- **Job:** stop a robot's square aluminium spine from being crushed where M5 bolts cross it, and give two of those bolts a thread. The tube is closed to a spanner there.
- **Tube:** 16 × 16 mm inside, open at the top. The part is pushed in from that end.
- **Bolts:** all run front to back, through 5.5 mm holes in the tube. Taking the lowest as zero, they are at 0, 53 and 78 mm. The tube ends at 93 mm.
- **The two lower bolts** come from the front and hold a tray of electronics, about 0.5 kg. Each reaches 11 mm past the inside of the front wall, and needs a metal thread that survives repeated removal.
- **The top bolt** passes right through and clamps the joint from which the robot hangs.
- **Quantity:** 10 a year.

Three separate plugs would have to be lined up blind inside the tube. I join them with a web 2 mm thick, so one push brings all three to their holes.

Only the places under the bolts need to be solid. Each has a block 15.8 mm deep from front to back, which leaves 0.1 mm to each wall; the walls meet the block before they can bend far. Sideways the blocks are 15.6 mm, for easy sliding. A tight print is filed to a push fit.

The lower blocks are 16 mm tall, which leaves 5 mm of plastic above and below a 6 mm hole. Those two holes take M5 heat-set inserts 10 mm long. The same 6 mm hole in the top block lets its bolt pass freely. That block runs on for 15 mm, flush with the tube's end, so its position can be seen.

PA12 from powder suits ten odd-shaped pieces a year and takes the inserts well.

CAD program (OpenSCAD, mm):

```openscad
// Spine core. z is the height above the floor: the lowest bolt, the brief's zero, is at z = 1022. The front is toward -y.

$fn = 96;

SLIP = 0.2;  // a side, between the core and the tube's side walls
M5_CLEAR = 5.5;
TUBE = 20;
TUBE_WALL = 2;
BEAM_Z = 1100;
TRAY_BOLTS = [1022, 1075];

CORE = TUBE - 2 * TUBE_WALL - 2 * SLIP;


// A box between two values on each axis.
module block(x, y, z) {
    translate([x[0], y[0], z[0]])
        cube([x[1] - x[0], y[1] - y[0], z[1] - z[0]]);
}


// A thin web along z with a block at each bolt, filed to a push fit, which keeps the tube from being crushed.
module tube_core(bolts) {
    half = CORE / 2;
    depth = TUBE / 2 - TUBE_WALL - 0.1;
    top = bolts[len(bolts) - 1];

    difference() {
        union() {
            block([-1, 1], [-half, half], [bolts[0], top]);
            for (z = bolts)
                block([-half, half], [-depth, depth], [z - 8, z == top ? z + 15 : z + 8]);
        }
        for (z = bolts)
            translate([0, -TUBE / 2, z])
                rotate([-90, 0, 0])
                    cylinder(d = M5_CLEAR + 0.5, h = TUBE);
    }
}


tube_core(concat(TRAY_BOLTS, [BEAM_Z]));
```
